- Floor of a six-arm drone's hub, carrying arms, legs and electronics. Outdoors; 60 a year.
- Datum: centre, first arm along +x, arms every 60°. Sizes in mm.
- Hinge blocks: M3 screws at radii 206.5 and 226, 18.5 either side of each arm line. Their heads hang down beyond radius 232. A 20 wide heel sweeps in to radius 216.5.
- Walls between arms: 3 thick, centred 209 out, two 24 long tabs at ±50.
- M3 posts: radius 129 on arm lines, 190 midway between, and 180 with ±18.5 offset.
- Leg sockets at (±120.6, ±121): four M4 on a 28 square.
- M3 board stack: 64 square. Modules at x -46, 0, 46, y -160: M3 at ±17.
- M6 aerials (±62, 192); 10 mm grommet (-126, -152).
- Loads: 970 N outward per hinge; 440 N and 77 N m per leg, landing on one skid.
- The shop can't lay up composites.

Almost every neighbour needs holes in exact places, so it is one flat piece of 3 mm aluminium 7075-T6, routed with all its holes in one setting and then anodised. Under the board stack, a 160 mm disc of 0.5 mm self-adhesive polycarbonate insulates it. Four 7 mm holes in the disc let the stack's 6 mm spacers stand on the plate itself, so that the stack's screws still reach through their nuts. The modules have closed cases of their own.

The outline is a hexagon with its corners cut off at 231.8 mm, which leaves 0.2 mm to the hinge blocks' heads. A 22 mm wide notch from radius 212 lets each heel swing through, with 1 mm at each side.

The 970 N at a hinge spreads over four M3 screws. Each bears 243 N on 3 x 3 mm, or 27 MPa. A leg's 77 N m, over 28 mm, pulls two screws with about 1,400 N each. It also bends the plate. With half the moment on each side of the socket, and 100 mm of plate sharing it, 38.5 N m on 150 mm³ make about 260 MPa. Phenolic laminate would save about 0.65 kg and need no insulating disc, but it breaks at 100 to 150 MPa. The 7075-T6 yields above 450 MPa, 1.7 times what the leg asks. The plate at the legs must still be drop tested.

The wall slots are 31 x 3.2 mm with round ends. The extra length keeps the square tabs clear of the cutter's radius. Screw holes are plain clearance holes, 3.4 mm for M3 and 4.5 mm for M4, because the threads are in the neighbours.

The model, in CadQuery, still without the insulating disc:

```python
"""Bottom plate."""

import math
import cadquery as cq

BOTH = (1, -1)
CLEAR = {3: 3.4, 4: 4.5, 5: 5.5, 6: 6.6}
ARM_ANGLES = range(0, 360, 60)
FOLD_R = 250
HUB_Z = 584
PLATE_T = 3  # aluminium 7075-T6, anodised: a hard landing would break phenolic laminate beside the leg sockets
HUB_CORNER = (231.8, 26)
WALL_R = 209
TAB_X = 50
TAB_L = 24
DECK_POST_R = 129
WALL_POST_R = 190
ARM_POST = (180, 18.5)
STACK = [(a * 32, b * 32) for a in BOTH for b in BOTH]  # screws of the board stack
MODULE_XS = (-46, 0, 46)
MODULE_Y = -160
MODULE_SCREW = 17
AERIAL_X = 62
AERIAL_Y = 192
LEAD_HOLE = (-126, -152)
LEAD_HOLE_D = 10
BLOCK_SCREWS = [(x, s * 18.5) for x in (-43.5, -24) for s in BOTH]
HEEL_NOTCH = (-38, 22)
TEE_D = 27
SKID_X = 295
LEG_Y = 121
SPLAY = 17
SKID_Z = TEE_D / 2
LEG_REACH = (HUB_Z - SKID_Z) / math.cos(math.radians(SPLAY))
LEG_TOP_X = SKID_X - LEG_REACH * math.sin(math.radians(SPLAY))
SOCKET_SCREWS = [(a * 14, b * 14) for a in BOTH for b in BOTH]


def polar(r, angle, across=0):
    c, s = math.cos(math.radians(angle)), math.sin(math.radians(angle))
    return r * c - across * s, r * s + across * c


BLOCK_HOLES = [polar(FOLD_R + x, a, y) for a in ARM_ANGLES for x, y in BLOCK_SCREWS]
DECK_POSTS = [polar(DECK_POST_R, a) for a in ARM_ANGLES]
ROOF_POSTS = [polar(WALL_POST_R, a + 30) for a in ARM_ANGLES] + [polar(ARM_POST[0], a, s * ARM_POST[1]) for a in ARM_ANGLES for s in BOTH]
SOCKET_HOLES = [(a * LEG_TOP_X + x, b * LEG_Y + y) for a in BOTH for b in BOTH for x, y in SOCKET_SCREWS]
MODULE_HOLES = [(x + s * MODULE_SCREW, MODULE_Y) for x in MODULE_XS for s in BOTH]

plate = (
    cq.Workplane("XY")
    .polyline([polar(HUB_CORNER[0], a, s * HUB_CORNER[1]) for a in ARM_ANGLES for s in (-1, 1)])
    .close()
    .extrude(PLATE_T)
    .edges("|Z")
    .fillet(3)
)

tab_slots = (
    cq.Workplane("XY")
    .pushPoints([(WALL_R, TAB_X), (WALL_R, -TAB_X)])
    .slot2D(TAB_L + 7, PLATE_T + 0.2, 90)
    .extrude(PLATE_T)
)
heel_notch = (
    cq.Workplane("XY")
    .box(30, HEEL_NOTCH[1], PLATE_T, centered=(False, True, False))
    .edges("|Z")
    .fillet(3)
    .translate((FOLD_R + HEEL_NOTCH[0], 0, 0))
)
for angle in ARM_ANGLES:
    plate = plate.cut(tab_slots.rotate((0, 0, 0), (0, 0, 1), angle + 30))
    plate = plate.cut(heel_notch.rotate((0, 0, 0), (0, 0, 1), angle))

result = (
    plate.faces(">Z")
    .workplane(origin=(0, 0, PLATE_T))
    .pushPoints(BLOCK_HOLES + DECK_POSTS + ROOF_POSTS + STACK + MODULE_HOLES)
    .hole(CLEAR[3])
    .pushPoints(SOCKET_HOLES)
    .hole(CLEAR[4])
    .pushPoints([(s * AERIAL_X, AERIAL_Y) for s in BOTH])
    .hole(CLEAR[6])
    .pushPoints([LEAD_HOLE])
    .hole(LEAD_HOLE_D)
)
```
